- The turning middle of a caster wheel: outer race for its rollers, and the piece that holds the two wheel discs.
- Datum: the wheel's middle plane.
- Rollers: 12 hardened ones, 4 x 34.8 mm, on a fixed sleeve 19.9 across. About 0.1 mm of play in diameter is wanted.
- Discs: 2 mm sheet with 30.4 mm holes, outer edge rounded 0.5. Inner faces 22.75 from the middle, flat to radius 17.6. They must be held for good; eight 5 mm rivets also join them to each other, 39.5 from the axis.
- End washers: pressed 6 mm into each end with spigots 28.1 across; their 2 mm flanges cover the ends.
- Fixed stops for the washers: 28.2 from the middle on both sides. End float 0.3 to 1.0 mm.
- 2,010 N, about 105 turns a minute.
- Greased once, for life.
- 100,000 a year.

This part must be a race and a rivet at once. Holding the discs by its own flanged ends saves separate fasteners at the hub but needs ductile steel, so it is soft drawn S355 tube, turned and phosphated. The worst roller presses it with about 5 x 2,010 / 12 / 34.8 = 24 N/mm, or about 620 MPa. Since the tube turns, that load is spread round the whole bore.

The bore is 28 mm: 19.9 + 2 x 4 + 0.1 of play. The tube is 32 mm across between the shoulders at 22.75, which leaves a 2 mm wall.

Beyond each shoulder the end is only 1.2 mm thick. It passes through the disc at 30.4 and is flared over it to 34, which pinches the sheet against the shoulder. The bore's mouth is rounded by 1.7 mm, as the flaring leaves it.

Overall length is 51.9 mm. With two 2 mm flanges that makes 55.9 between stops 56.4 apart, so 0.5 mm of float.

The model, in FreeCAD:

```python
"""Hub tube. As set: each end is swelled into its rim half and flanged over it, which pinches the sheet against the shoulder."""

import math

import FreeCAD as App
import Part
from FreeCAD import Vector

SHEET = 3
FORK_W = 64
RIM_T = 2
GUARD_T = 0.8
HUB_D, HUB_BORE, HUB_SEAT_D, HUB_FLANGE_D, HUB_BEND = 32, 28, 30.4, 34, 0.5
END_FLOAT = 0.5
WASHER_T = 2
LEG_Y = FORK_W / 2 - SHEET
HUB_END = LEG_Y - GUARD_T - END_FLOAT / 2 - WASHER_T
HUB_LIP = (HUB_SEAT_D - HUB_BORE) / 2
RIM_FACE = HUB_END - HUB_LIP
HUB_SHOULDER = RIM_FACE - RIM_T

# Both faces of the flanged lip bend about one centre
BEND_X = HUB_SEAT_D / 2 + HUB_BEND
BEND_Z = RIM_FACE - HUB_BEND


def bend_middle(radius):
    d = radius * math.sqrt(0.5)
    return Vector(BEND_X - d, 0, BEND_Z + d)


seat_side = Part.makePolygon([
    Vector(HUB_BORE / 2, 0, BEND_Z),
    Vector(HUB_BORE / 2, 0, 0),
    Vector(HUB_D / 2, 0, 0),
    Vector(HUB_D / 2, 0, HUB_SHOULDER),
    Vector(HUB_SEAT_D / 2, 0, HUB_SHOULDER),
    Vector(HUB_SEAT_D / 2, 0, BEND_Z),
])
inner_bend = Part.Arc(
    Vector(HUB_SEAT_D / 2, 0, BEND_Z),
    bend_middle(HUB_BEND),
    Vector(BEND_X, 0, RIM_FACE),
).toShape()
flange = Part.makePolygon([
    Vector(BEND_X, 0, RIM_FACE),
    Vector(HUB_FLANGE_D / 2, 0, RIM_FACE),
    Vector(HUB_FLANGE_D / 2, 0, HUB_END),
    Vector(BEND_X, 0, HUB_END),
])
outer_bend = Part.Arc(
    Vector(BEND_X, 0, HUB_END),
    bend_middle(HUB_BEND + HUB_LIP),
    Vector(HUB_BORE / 2, 0, BEND_Z),
).toShape()

profile = Part.Wire(seat_side.Edges + [inner_bend] + flange.Edges + [outer_bend])
half = Part.Face(profile).revolve(Vector(0, 0, 0), Vector(0, 0, 1), 360)
hub = half.fuse(half.mirror(Vector(0, 0, 0), Vector(0, 0, 1)))

result = hub
Part.show(result)
```
